- Sets the distance between a wheel's hub and its outer bearing on a driven axle, and passes on the clamping force of the axle's end screw, up to 5 kN.
- The axle is 11.96 mm in diameter.
- At one end: the bearing's inner ring, 12 bore and 17.1 outside. The ring must not touch the seal beyond it.
- At the other end, 24 mm away: the flat face of a 6061-T6 hub, reached through a 16 mm bore in the wheel's disc. The hub's own bore is chamfered to 13 mm and has a keyway 4 wide.
- It turns with the wheel and passes through a slot in a fixed wall.
- Exposed behind the wheel to damp from mopped floors, and never painted, since both ends locate.
- Yearly need: 80.

The ends must stay bare and true in the damp, so the ring is turned from 303 stainless, which machines freely and needs no coating.

The length is 24 mm, the distance it has to keep. The 12 mm bore slides on the axle with 0.04 mm of play. The outside is 15.5 mm: it enters the disc's 16 mm bore with 0.25 mm all round, and stays inside the bearing's 17.1 mm inner ring, clear of the seal.

All edges have 0.3 mm chamfers, so that no burr holds the faces apart. The faces that remain run from 12.6 to 14.9 mm. On the hub, outside its chamfer and keyway, about 38 mm² bears. At 5 kN that is 130 MPa, roughly half the hub's yield.

CAD program (CadQuery, mm):

```python
"""Locating ring."""

import cadquery as cq

TRACK = 558
DISC_GAP = 24
PILOT_DEPTH = 2
HUB_L = DISC_GAP + 2 * PILOT_DEPTH
CAP_D = 15.5
SHAFT_D = 12
BEARING_W = 8
OUTER_BEARING_X = 233
HUB_X = TRACK / 2 - HUB_L / 2
RING_X = OUTER_BEARING_X + BEARING_W
RING_D, RING_L = CAP_D, HUB_X - RING_X
SMALL_LEAD = 0.3

ring = (
    cq.Workplane("XY")
    .circle(RING_D / 2)
    .circle(SHAFT_D / 2)
    .extrude(RING_L)
    .edges("%CIRCLE")
    .chamfer(SMALL_LEAD)
)

result = ring
```
